Where a thin coaxial probe arm ends, its shield has to go on round the needle's socket, and this piece does that. The arm is a copper tube 1.6 mm across, to be soldered 2.5 mm deep. Measured forward from the arm's end, a live socket 1.0 mm across lies from 1.0 to 5.4 mm inside a PTFE liner 1.65 mm across and 5.6 mm long, which must not slip out at the front. A 0.5 mm needle comes out of the socket, is changed by hand, and has its point at 10.5 mm; the shield must reach to within 6 mm of it. Core to shield is tested at 500 V. The arm is light and bends easily, so weight at its end is unwelcome. The maker needs 600 a year.

The sleeve must solder to copper and hold a liner of nearly the arm's own diameter. I turn it from copper rod: drill, counterbore and part off.

One bore of 1.65 mm serves both. The arm fits with 0.05 mm for solder, and the liner slides in ahead of it. A small cone at the mouth leads the arm in.

The length is 2.5 mm over the arm, 5.6 mm for the liner and a 0.4 mm lip, 8.5 mm in all. That ends the shield 4.5 mm from the needle's point. The lip's hole is 1.4 mm across: small enough to stop the liner, and wide enough to leave 0.45 mm of air round the needle for the 500 V test.

At 2.3 mm outside, the wall is 0.33 mm thick and the sleeve weighs under 0.2 g.

CAD program (CadQuery, mm):

```python
"""Tip sleeve. z runs forward from its mouth, which lies 2.5 behind the arm's end."""

import cadquery as cq

GLUE = 0.05  # on the diameter of a bonded or soldered seat
ARM_D = 1.6
TIP_D, TIP_L = 2.3, 8.5
NOSE_BORE, NOSE_LIP = 1.4, 0.4  # keeps the liner in
TIP_LEAD_IN = 0.12

sleeve = (
    cq.Workplane("XY")
    .circle(TIP_D / 2)
    .extrude(TIP_L)
    .faces("<Z")
    .workplane()
    .hole(ARM_D + GLUE, TIP_L - NOSE_LIP)
    .faces("<Z")
    .edges(cq.selectors.RadiusNthSelector(0))
    .chamfer(TIP_LEAD_IN)
    .faces(">Z")
    .workplane()
    .hole(NOSE_BORE)
)

result = sleeve
```
